A folded cable arm rests on a two-part sliding bar behind its server; this is the longer part. Datum is the axis of a 3.5 mm stud from which one end hangs, at the bar's top face. The stud's 7 mm head must go in from below. The other part, 14.0 mm wide and 2.8 mm high, slides inside this one and is pivoted 393.5 mm from the stud. A stop rivet with a 2.5 mm tail is set in the top, 310 mm from the stud. A bracket begins at 375 mm, and the bar can slide 3 mm toward it. The arm's elbow puts 14 N on the top at 343 mm, and clips and elbow ride up onto the bar sideways each time the server goes home. The rack unit's floor is 5.4 mm below the top. Annual quantity is 50,000.

The bar must be shallow, slide over its partner and let the arm ride up its side. A flat C-section with half-round edges answers all three. It is 16 mm wide and 4.8 mm high, in 0.91 mm DC01, and leaves the inner part 0.2 mm of play each way. The section is constant, so it is punched in the flat, roll-formed, cut off and zinc-plated.

The open side faces down. Its hemmed edges leave 8.4 mm between them, enough for the stud's 7 mm head. The top stays smooth apart from two holes: 3.7 mm for the stud, which turns in it, and 2.6 mm for the stop rivet.

The 14 N load sits close to the pivot, so the bending moment is only about 0.6 N·m and the stress some 30 MPa. The bar ends 369 mm from the stud, which leaves 3 mm to the bracket when it is pushed fully in.

The model, in CadQuery:

```python
"""Outer bar. C-section with its top on z = 0 and the stud's axis at x = 25."""

import cadquery as cq

BAR_T = 0.91
BAR_R = 0.5
PLAY = 0.2
SHOULDER_D = 3.5
TENON_HOLE = 2.6
OUTER_W = 16
OUTER_X0 = 19.7
BAR_LIP = 1.4
OUTER_X1 = 394
STUD_X = 25
STOP_X = 335

INNER_H = 2 * (BAR_R + BAR_T)
OUTER_H = INNER_H + 2 * BAR_T + PLAY
SLOT_W = SHOULDER_D + PLAY

# Closed tube with round sides
bar = (
    cq.Workplane("YZ", origin=(OUTER_X0, 0, -OUTER_H / 2))
    .slot2D(OUTER_W, OUTER_H)
    .slot2D(OUTER_W - 2 * BAR_T, OUTER_H - 2 * BAR_T)
    .extrude(OUTER_X1 - OUTER_X0)
)

# Opening between the lips
opening = (
    cq.Workplane("YZ", origin=(OUTER_X0, 0, -OUTER_H))
    .rect(OUTER_W - OUTER_H - 2 * BAR_LIP, OUTER_H)
    .extrude(OUTER_X1 - OUTER_X0)
)
bar = bar.cut(opening)

# Stud and stop holes in the top
bar = (
    bar.copyWorkplane(cq.Workplane("XY"))
    .moveTo(STUD_X, 0)
    .circle(SLOT_W / 2)
    .moveTo(STOP_X, 0)
    .circle(TENON_HOLE / 2)
    .cutBlind(-BAR_T)
)

result = bar
```
